Needed: the disc by which a spring-closed caliper holds a slewing arm still. It is fixed to the column and lies between the column's flange and the slewing ring, both 324 mm across. The ring's pilot, 259.8 mm, passes down through it into the flange. Twelve M12 screws on a 295 mm circle clamp the three together.

The caliper squeezes with 4.6 kN and brakes 700 N·m. Its pads are 15 mm wide, centred 191 mm from the slew axis. Open, they stand 10 mm apart and need 0.5 mm clear on each side. The caliper's bridge is 204 mm from the axis. An 18.04 mm stop pin is pressed in 172 mm from the axis, on the same radius as one screw, and may be hit with 28 kN, about 17 mm above the disc. Its foot reaches 18 mm below the disc into a fork of the column's flange, which keeps it from tipping. Indoor use, 60 a year.

The pads' gap leaves 9 mm for the disc. With only 0.5 mm free on each side, a wavy disc would rub, so it is laser-cut from C45 and then ground flat. The 400 mm diameter covers the pads, whose outer edge is at 198.5 mm, and stays 4 mm inside the bridge.

A laser edge is too rough to centre the ring, so the 260 mm opening is milled to the pilot. The twelve screw holes are 13.5 mm, for clearance only. The stop pin's hole is reamed to 18 mm for the press fit and has a small lead-in. At 172 mm from the axis it leaves 8.7 mm of steel to the nearest screw hole.

The part in CadQuery (millimetres):

```python
"""Slew brake disc."""

import cadquery as cq

LEAD_IN = 0.5

DISC_T = 9
SLEW_DISC_D = 400
SLEW_RING_PILOT = 260
SLEW_RING_OUTER_PCD = 295
SLEW_RING_COUNT = 12
SLEW_BOLT_HOLE_D = 13.5
STOP_PIN_D = 18
SLEW_STOP_R = 172

# disc with the pilot seat and the stop pin hole
plate = (
    cq.Workplane("XY")
    .circle(SLEW_DISC_D / 2)
    .circle(SLEW_RING_PILOT / 2)
    .pushPoints([(-SLEW_STOP_R, 0)])
    .circle(STOP_PIN_D / 2)
    .extrude(DISC_T)
)

# a fit has its lead-in
plate = (
    plate.faces(">Z")
    .edges()
    .filter(lambda e: e.radius() < SLEW_DISC_D / 2 - 1)
    .chamfer(LEAD_IN)
)

# slew ring bolts
plate = (
    plate.faces(">Z")
    .workplane(origin=(0, 0, DISC_T))
    .polarArray(SLEW_RING_OUTER_PCD / 2, 0, 360, SLEW_RING_COUNT)
    .hole(SLEW_BOLT_HOLE_D)
)

result = plate
```
